- Underside of a 138 g toy quadcopter; carries everything else and survives 1 m falls. Origin: body centre at floor level, x forward; arms at 45° to x.
- Upper shell: seam at height 61, twelve 1.4 mm screws from below, 33, 59.5 and 128.2 along the arms.
- Each arm: drive carrier seated at height 57.9, with spigots 10.6 across at 108.75 and 7.4 at 120. Under it turn a 19.6 mm gear at 120, height 53 to 54.9, and a 4.1 mm pinion at 108.75. Motor air leaves downward.
- Light cover screws at 75 and 96, the outer one running on into the upper shell. Wires: two of 0.7 mm, two of 0.6; the thinner pair comes up from the light at 79.6.
- Cell 45 x 25 x 9, from the rear.
- Bay roof and board: (±15.6, ±14.7), height 53.
- Skids, height 50: 2 mm pegs (±27.8, ±31), screws (±33.4, ±32.4).
- Door pivot: x -30, height 40.45; knuckle at most 9.2 wide, on a 1.4 mm screw.
- Camera hooks: 8.8 wide, x 7.7, y ±14, catching at height 44. A 3.1 mm hole in the camera's top, at x 0, y 0, centres it. The plug of its lead, about 6.8 x 3.2, drops through the belly beside the bay.
- 100,000 yearly.

So many neighbours on one piece call for a moulding. ABS with 0.92 mm walls keeps it light and tough.

The belly lies at height 50 and steps up to a deck at 57 along each arm. Two round holes there, 0.15 and 0.1 mm over their spigots, place the drive carrier. A skirt hangs down to 53.6 around the gear, about 0.6 mm clear of its teeth, and four 4 mm holes let the motor's air out.

In the bay, two low guides stand 25.8 mm apart and flare toward the mouth, so the cell finds its way in. Ledges beside two slots take the camera's hooks.

Three ribs in each arm have a slot 1.35 mm wide. It pinches the two 0.7 mm leads, which hold the thinner pair down below the seam.

Everything but the door's hinge bore draws vertically, so only that bore needs a slide.

The part in build123d (millimetres):

```python
"""Lower shell."""

import functools
import math
from bisect import bisect_right
from build123d import *

REACH = 120  # body centre to rotor axis
STATIONS = {"front right": (-45, 1, 92), "front left": (45, -1, 185), "rear left": (135, 1, 270), "rear right": (225, -1, 33)}  # arm, hand (1: anticlockwise), blades
ARMS = [arm for arm, _, _ in STATIONS.values()]
CORNERS = [(1, -1), (1, 1), (-1, 1), (-1, -1)]
SEAM = 61
WALL = 0.92
DRAFT = 1.5
PLAY = 0.1
LEAD_IN = 0.3  # chamfer on pegs, spigots and the mouths of their holes
PILOT_D = 1.1
CLEAR_D = 1.6
BOSS_D = 3.2
WELL_D = 3.1
LONG_SCREW = 6
BOARD_SCREW = 10
DISC_R = 39.5
ARM_ROWS = [(16, 14.5, 11.7, 0.56, 12), (38, 12.3, 11.2, 0.56, 12), (55, 10.1, 10.6, 0.56, 12), (72, 8.4, 9.8, 0.58, 11), (88, 7.3, 8.8, 0.6, 9.5), (97, 7, 8.2, 0.62, 8.5),
            (104, 7.7, 7.7, 0.67, 8), (110, 9.7, 7.3, 0.75, 7.5), (116, 11.8, 7, 0.82, 7.2), (REACH, 12.3, 6.9, 0.84, 7.2)]
BELLY_FULLNESS = 0.8
BELLY = 50
BELLY_R = 25
DECK = 57
STEP_FROM, STEP_TO = 63, 67.5  # the belly steps up to the deck that carries light and drive
SHELL_SCREWS, SHELL_JOINT, SHELL_SPIGOT, WELL_FLOOR, NECK_JOINT = (33, 59.5), 66, 1, 1, 63
RIBS, RIB_T, RIB_DEPTH, TAB_RISE = (52, 71, 90), 0.9, 1.5, 1.3
MOTOR_WIRE = 0.7
CLIP_SLOT, CLIP_Z = 2 * MOTOR_WIRE - 0.05, 58.4  # pinches the motor's pair of leads, which holds the light's pair down
DECK_VENT_D, DECK_VENT_R, DECK_VENT_ANGLES = 4, 7.4, (-85, -45, 45, 85)
MODULE = 0.3
PINION_TEETH = 11
GEAR_TEETH = 64
CENTRES = MODULE * (PINION_TEETH + GEAR_TEETH) / 2
MOTOR_X = REACH - CENTRES
TUBE_SPIGOT_D = 7.4
SLEEVE_D = 10.6
SKIRT_R, SKIRT_NOSE_R, SKIRT_Z, SKIRT_RISE = 11.4, 6.6, 53.6, 2.2
FLOOR = DECK + WALL
GUARD_SCREW_X = 8.2
PEG_D = 2.2
LEG_OFFSET, LEG_LEAN = 11.2, 0.16  # a leg's middle plane is y = x + offset - lean z
SKID_PEG_X = 27.8
SKID_SCREW = (33.4, 32.4)
LUG_T = 2.2
BAY_REAR, BAY_FRONT, BAY_HALF, BAY_Z, BAY_EDGE = -37.5, 19, 16.5, 42.4, 2.2
BAY_FLOOR = BAY_Z + WALL
BATTERY = (45, 25, 9)
GUIDE_Y, GUIDE_H, GUIDE_FLARE = BATTERY[1] / 2 + 0.4, 4.5, 8.5
ROOF_Z = 53
ROOF_SPIGOT = (2.2, 0.8)
HINGE_X = -30
HINGE_Z = 40.45
HINGE_R = 1.8
KNUCKLE_W = 9.2
HINGE_LUG_W = 3.2
HINGE_SPAN = KNUCKLE_W + 4 * PLAY + 2 * HINGE_LUG_W
BOARD_T = 0.8
BOARD_Z = 59
BOARD_POST = (15.6, 14.7)
BOARD_TOP = BOARD_Z + BOARD_T
COVER_ROWS = [(75, 7.2, -4.4, 0.7), (85.5, 6.5, -4, 0.7), (96, 5.9, -3.6, 0.7)]
COVER_SCREWS = (COVER_ROWS[0][0], COVER_ROWS[-1][0])
STRIP_PADS_X = 79.6
LIGHT_WAY = (3.4, 4.8)
HOOK_X = 7.7
HOOK_W = 9
HOOK_T = 0.9
HOOK_Y = 14.1
BARB = 0.8
LEDGE_Z = 43.9
CAMERA_PEG_D = 2.8
LEAD_WAY = (7.5, 3.8)
LEAD_WAY_AT = (0, 20.3)


def tan(degrees):
    return math.tan(math.radians(degrees))


def block(x0, x1, y0, y1, z0, z1):
    """A box between two values of each coordinate."""
    return Solid.make_box(abs(x1 - x0), abs(y1 - y0), abs(z1 - z0), Plane((min(x0, x1), min(y0, y1), min(z0, z1))))


def post(x, y, root, tip, d, draft=0.0):
    """A boss or core pin along z: d across at its tip, wider toward its root by the draft."""
    at, length = Plane((x, y, root), x_dir=(1, 0, 0), z_dir=(0, 0, tip - root)), abs(tip - root)
    return Solid.make_cone(d / 2 + length * tan(draft), d / 2, length, at) if draft else Solid.make_cylinder(d / 2, length, at)


def lead_in(x, y, face, way, d):
    """The chamfer at the mouth of a hole that runs up (way 1) or down (-1) from a face."""
    return post(x, y, face, face + way * LEAD_IN, d, 45)


def pad(x0, x1, y0, y1, root, tip, draft=1.0):
    """A rib or window along z: of these sizes at its tip, wider toward its root by the draft."""
    grow = 2 * abs(tip - root) * tan(draft)
    return Solid.make_loft([Wire.make_rect(abs(x1 - x0) + g, abs(y1 - y0) + g, Plane(((x0 + x1) / 2, (y0 + y1) / 2, z))) for z, g in ((root, grow), (tip, 0))], ruled=True)


def bar_y(x, z, y0, y1, d):
    """A round bar or hole along y."""
    return Solid.make_cylinder(d / 2, abs(y1 - y0), Plane((x, y0, z), z_dir=(0, y1 - y0, 0)))


def on_arms(*shapes):
    return [Rot(0, 0, arm) * shape for arm in ARMS for shape in shapes]


def row_at(rows, x):
    """The row at x, on curves that pass through the given rows and never overshoot them."""
    rates = [[(v - u) / (b[0] - a[0]) for u, v in zip(a, b)] for a, b in zip(rows, rows[1:])]
    slopes = [rates[0], *([2 * p * q / (p + q) if p * q > 0 else 0 for p, q in zip(a, b)] for a, b in zip(rates, rates[1:])), rates[-1]]
    k = min(max(bisect_right([r[0] for r in rows], x), 1), len(rows) - 1) - 1
    h = rows[k + 1][0] - rows[k][0]
    t = (x - rows[k][0]) / h
    return [(1 + 2 * t) * (1 - t) ** 2 * a + t * (1 - t) ** 2 * h * p + t * t * (3 - 2 * t) * b + t * t * (t - 1) * h * q
            for a, b, p, q in zip(rows[k], rows[k + 1], slopes[k], slopes[k + 1])]


def even(rows, count, last=None):
    first, last = rows[0][0], last or rows[-1][0]
    return [row_at(rows, first + (last - first) * k / (count - 1)) for k in range(count)]


def flank(x, half, high, full, z, side):
    """One side of a section, from its rim at height z to its crown; full is 0.55 for an ellipse and 1 for nearly square."""
    lean = full * abs(high) * tan(2 * DRAFT)
    return Edge.make_bezier((x, side * half, z), (x, side * (half - lean), z + full * high), (x, side * full * half, z + high), (x, 0, z + high))


def hull(rows, z, inset, ends):
    """A half body along x through rows (x, half width, height, fullness), flat at z and turned round at its ends."""
    slopes = [0, *((b[1] - a[1]) / (b[0] - a[0]) for a, b in zip(rows, rows[2:])), 0]
    rows = [(x, w - inset * math.hypot(1, s), h - math.copysign(inset, h), f) for (x, w, h, f), s in zip(rows, slopes)]
    middle = Solid.make_loft([Wire([flank(*r, z, 1), flank(*r, z, -1), Edge.make_line((r[0], -r[1], z), (r[0], r[1], z))]) for r in rows])
    noses = []
    for end in ends:
        x, w, h, f = rows[-1 if end > 0 else 0]
        half = Face(Wire([flank(x, w, h, f, z, -end), Edge.make_line((x, 0, z + h), (x, 0, z)), Edge.make_line((x, 0, z), (x, -end * w, z))]))
        noses.append(Solid.revolve(half, 180, Axis((x, 0, 0), (0, 0, 1))))
    return middle.fuse(*noses)


def arm_rows():
    """The arm's rows at even steps; they level out into the round of the pod."""
    return even([*ARM_ROWS, (REACH + 1, *ARM_ROWS[-1][1:])], 27, REACH)


def tray(x0, x1, half, rim, bottom, corner, edge):
    """A drafted box with round corners, from its rim to a bottom with a round edge."""
    with BuildPart() as box:
        with BuildSketch(Plane.XY.offset(rim)):
            with Locations(((x0 + x1) / 2, 0)):
                RectangleRounded(x1 - x0, 2 * half, corner)
        extrude(amount=bottom - rim, taper=1)
        fillet(box.edges().filter_by_position(Axis.Z, bottom - 0.01, bottom + 0.01), edge)
    return box.part


@functools.cache
def lower_skin(inset=0.0):
    """The body under the seam, with its battery bay; with an inset, the room that far inside it."""
    with BuildPart() as arm:
        add(hull([(x, half, -depth, BELLY_FULLNESS) for x, half, _, _, depth in arm_rows()], SEAM, inset, ends=[1]))
        with BuildSketch(Plane.XZ):
            Polygon((0, BAY_Z), (REACH + 20, BAY_Z), (REACH + 20, DECK + inset),
                    (STEP_TO - 0.55 * inset, DECK + inset), (STEP_FROM - 0.55 * inset, BELLY + inset), (0, BELLY + inset), align=None)
        extrude(amount=20, both=True, mode=Mode.SUBTRACT)
    with BuildPart() as skin:
        rim, flat = DISC_R - inset, (BELLY_R - 0.2 * inset, BELLY + inset)
        with BuildSketch(Plane.XZ):
            with BuildLine():
                Polyline((rim, SEAM), (0, SEAM), (0, BELLY + inset), flat)
                Bezier(flat, (DISC_R - 5 - 0.5 * inset, BELLY + 3 + 0.9 * inset), (rim - 0.3, SEAM - 6.5 + 0.6 * inset), (rim, SEAM))
            make_face()
        revolve(axis=Axis.Z)
        add(on_arms(arm.part))
        add(tray(BAY_REAR - 10, BAY_FRONT - inset, BAY_HALF - inset, SEAM, BAY_Z + inset, BAY_EDGE + 1 - inset, BAY_EDGE - inset))
        add(bay_mouth(), mode=Mode.SUBTRACT)
    return skin.part


def mouth_x(z):
    """The bay's open end leans with the draft."""
    return BAY_REAR + (SEAM - z) * tan(DRAFT)


def bay_mouth():
    with BuildPart() as behind:
        with BuildSketch(Plane.XZ):
            Polygon(*[(mouth_x(z) - back, z) for z, back in ((BAY_Z - 10, 0), (SEAM + 5, 0), (SEAM + 5, 15), (BAY_Z - 10, 15))], align=None)
        extrude(amount=BAY_HALF + 0.1, both=True)
    return behind.part


def skirt():
    """The wall round gear and pinion; it rises toward the arm."""
    lean = math.asin((SKIRT_R - SKIRT_NOSE_R) / CENTRES)
    touch = lambda x, r, side: (x - r * math.sin(lean), side * r * math.cos(lean))
    with BuildPart() as wall:
        for inset, taper, mode in ((0, 2, Mode.ADD), (WALL + 0.15, -1, Mode.SUBTRACT)):
            big, small = SKIRT_R - inset, SKIRT_NOSE_R - inset
            with BuildSketch(Plane.XY.offset(DECK)):
                with BuildLine():
                    ThreePointArc(touch(REACH, big, 1), (REACH + big, 0), touch(REACH, big, -1))
                    ThreePointArc(touch(MOTOR_X, small, 1), (MOTOR_X - small, 0), touch(MOTOR_X, small, -1))
                    for side in (1, -1):
                        Line(touch(REACH, big, side), touch(MOTOR_X, small, side))
                make_face()
            extrude(amount=SKIRT_Z - DECK, taper=taper, mode=mode)
        with BuildSketch(Plane.XZ):
            Polygon((MOTOR_X - SKIRT_NOSE_R - 1, SKIRT_Z), (REACH - 3, SKIRT_Z), (MOTOR_X - SKIRT_NOSE_R - 1, SKIRT_Z + SKIRT_RISE), align=None)
        extrude(amount=SKIRT_R + 1, both=True, mode=Mode.SUBTRACT)
    return wall.part


def leg_y(x, z):
    return x + LEG_OFFSET - LEG_LEAN * z


SKID_PEG = (SKID_PEG_X, leg_y(SKID_PEG_X, BELLY))
WELL_TOP = SHELL_JOINT - SHELL_SPIGOT - WELL_FLOOR


def lower_recesses():
    """The screw wells and the hollows of the board's posts, which reach into the lower shell from underneath."""
    return [*on_arms(*[post(x, 0, BELLY - 2, WELL_TOP, WELL_D, 0.6) for x in SHELL_SCREWS]),
            *[post(sx * BOARD_POST[0], sy * (BOARD_POST[1] - 0.4), BAY_Z - 1, BOARD_TOP - BOARD_SCREW - 1.6, 1.3, 0.5) for sx, sy in CORNERS]]


def hinge_bore(pilot=CLEAR_D):
    """The hinge's screw forms its thread in the lug under its head and runs free beyond, so that it can't pinch the knuckle."""
    return bar_y(HINGE_X, HINGE_Z, -HINGE_SPAN / 2 - 0.5, 0, pilot).fuse(bar_y(HINGE_X, HINGE_Z, -KNUCKLE_W / 2 - PLAY, HINGE_SPAN / 2 + 0.5, CLEAR_D))


def hinge_lugs():
    """Carry the screw that the door turns on."""
    with BuildPart() as lugs:
        for side in (1, -1):
            with BuildSketch(Plane.XZ.offset(side * (KNUCKLE_W / 2 + 2 * PLAY))):
                with Locations((HINGE_X, HINGE_Z)):
                    Circle(HINGE_R)
                    Trapezoid(2 * HINGE_R, BAY_Z - HINGE_Z + WALL / 2, 92, align=(Align.CENTER, Align.MIN))
            extrude(amount=side * HINGE_LUG_W)
    return lugs.part


def bay_slots():
    """Take the camera's two hooks, with room for them to be pinched."""
    return [block(HOOK_X - HOOK_W / 2 - 0.2, HOOK_X + HOOK_W / 2 + 0.2, side * (HOOK_Y - HOOK_T - BARB - 0.5), side * (HOOK_Y + PLAY), BAY_Z - 1, LEDGE_Z + 1) for side in (1, -1)]


def lead_way():
    """Passes the plug of the camera's lead through the belly, beside the bay."""
    with BuildPart() as window:
        with BuildSketch(Plane.XY.offset(BELLY - 1)):
            with Locations(LEAD_WAY_AT):
                RectangleRounded(*LEAD_WAY, 0.8)
        extrude(amount=WALL + 2)
    return window.part


def cell_guides():
    """Two low walls that funnel the cell in from the whole width of the mouth and run inside the rear posts, ending just short of the hooks."""
    mouth, wall = mouth_x(BAY_FLOOR) + 0.3, BAY_HALF - WALL / 2
    throat, end = mouth + GUIDE_FLARE, HOOK_X - HOOK_W / 2 - 0.5
    with BuildPart() as guides:
        with BuildSketch(Plane.XY.offset(BAY_FLOOR + GUIDE_H)):
            Polygon((mouth, BAY_HALF - WALL), (throat, GUIDE_Y), (end, GUIDE_Y), (end, GUIDE_Y + RIB_T), (throat, GUIDE_Y + RIB_T), (throat - 2.7, GUIDE_Y + 2 * RIB_T),
                    (throat - 2.7, wall), (mouth, wall), align=None)
        extrude(amount=GUIDE_H + WALL / 2, dir=(0, 0, -1), taper=-0.6)
        mirror(about=Plane.XZ)
    return guides.part


def clip_y(x):
    """The middle of the slot that holds an arm's wires, in the rib at x."""
    return row_at(ARM_ROWS, x)[1] - WALL - RIB_DEPTH - CLIP_SLOT / 2


def clip_slot(x):
    """Takes the wires well under the seam, so that the upper shell can't trap them; its mouth is flared."""
    near, far = clip_y(x) - CLIP_SLOT / 2, clip_y(x) + CLIP_SLOT / 2
    with BuildPart() as slot:
        with BuildSketch(Plane.YZ.offset(x)):
            Polygon((near, CLIP_Z), (far, CLIP_Z), (far + 0.03, SEAM + 0.1), (near - 0.45, SEAM + 0.1), (near - 0.02, SEAM - 0.7), align=None)
        extrude(amount=RIB_T, both=True)
    return slot.part


@functools.cache
def make_lower_shell():
    # Ribs with tabs that lead the upper shell in, those on the left with a wire clip, and the tubes round the screw wells
    sides = [(x, side, row_at(ARM_ROWS, x)[1] - WALL) for x in RIBS for side in (1, -1)]
    ribs = [pad(x - RIB_T / 2, x + RIB_T / 2, clip_y(x) - CLIP_SLOT / 2 - RIB_T if side > 0 else RIB_DEPTH - w, side * (w + 3), BELLY - 1, SEAM + 1, 0.5) for x, side, w in sides]
    tabs = [pad(x - RIB_T / 2 + 0.05, x + RIB_T / 2 - 0.05, side * (w - RIB_DEPTH + 0.1), side * (w - 0.4), SEAM, SEAM + TAB_RISE) for x, side, w in sides]
    tubes = lambda root: [post(x, 0, root, SHELL_JOINT, WELL_D + 2 * WALL, 0.6) for x in SHELL_SCREWS]
    seats = [post(x, 0, SHELL_JOINT, SHELL_JOINT - SHELL_SPIGOT, BOSS_D + 2 * PLAY, 8).fuse(post(x, 0, WELL_TOP - 1, SHELL_JOINT, CLEAR_D)) for x in SHELL_SCREWS]
    # The posts under the bay's roof and the board, each with a spigot
    corners = [(sx * BOARD_POST[0], sy * BOARD_POST[1]) for sx, sy in CORNERS]
    posts = [post(x, y, BAY_Z - 1, ROOF_Z, BOSS_D, 0.5).fuse(post(x, y, ROOF_Z, ROOF_Z + ROOF_SPIGOT[1], ROOF_SPIGOT[0], 1)) for x, y in corners]
    pilots = [post(x, y, BOARD_Z, BOARD_TOP - BOARD_SCREW - 0.7, PILOT_D) for x, y in corners]
    # The level ledges that the camera's hooks stand on
    ledges = [pad(HOOK_X - HOOK_W / 2, HOOK_X + HOOK_W / 2, side * HOOK_Y, side * BAY_HALF, BAY_Z, LEDGE_Z) for side in (1, -1)]
    # Bosses for the skids and the light covers, and the holes of the deck
    skid_holes = [(sx * x, sy * y, d) for sx, sy in CORNERS for (x, y), d in ((SKID_SCREW, PILOT_D), (SKID_PEG, PEG_D))]
    skid_bosses = [post(x, y, BELLY + WALL / 2, BELLY + LONG_SCREW - LUG_T + 0.4, d + 2, 0.6) for x, y, d in skid_holes]
    skid_pilots = [post(x, y, BELLY - 1, DECK, d) for x, y, d in skid_holes] + [lead_in(x, y, BELLY, 1, d) for x, y, d in skid_holes if d == PEG_D]
    cover_bosses = [post(x, 0, DECK + WALL / 2, tip, d + 2, 0.6) for x, tip, d in zip(COVER_SCREWS, (SEAM + 0.6, NECK_JOINT), (PILOT_D, CLEAR_D))]
    spigots = [(MOTOR_X, SLEEVE_D + 1.5 * PLAY), (REACH, TUBE_SPIGOT_D + PLAY)]
    deck_holes = [post(x, 0, DECK, SEAM + 1, d) for x, d in ((COVER_SCREWS[0], PILOT_D), *spigots, (REACH + GUARD_SCREW_X, CLEAR_D))]
    deck_holes += [post(COVER_SCREWS[1], 0, NECK_JOINT, DECK, CLEAR_D, 0.6), *[lead_in(x, 0, FLOOR, -1, d) for x, d in spigots]]
    deck_holes.append(block(STRIP_PADS_X - LIGHT_WAY[0] / 2, STRIP_PADS_X + LIGHT_WAY[0] / 2, -LIGHT_WAY[1] / 2, LIGHT_WAY[1] / 2, DECK, FLOOR + 1))
    # The rotor's wash enters the upper shell's open hood over each motor, passes the motor's can and leaves through the deck and the gear
    deck_holes += [Pos(REACH, 0, 0) * Rot(0, 0, angle) * post(DECK_VENT_R, 0, DECK, FLOOR + 1, DECK_VENT_D) for angle in DECK_VENT_ANGLES]
    # The peg that centres the camera
    centring = post(0, 0, BAY_Z, HINGE_Z - HINGE_R, CAMERA_PEG_D, 1)
    with BuildPart() as shell:
        add(lower_skin())
        add(lower_skin(WALL).cut(*on_arms(*ribs, *tubes(BELLY - 1)), *posts, *ledges, cell_guides()), mode=Mode.SUBTRACT)
        add([*on_arms(skirt(), *cover_bosses, *tabs, *tubes(SEAM)), *skid_bosses, hinge_lugs(), centring])
        add([*lower_recesses(), *on_arms(*seats, *deck_holes, *map(clip_slot, RIBS)), *pilots, *skid_pilots, *bay_slots(), lead_way(), hinge_bore(PILOT_D)], mode=Mode.SUBTRACT)
    return shell.part


result = make_lower_shell()
```
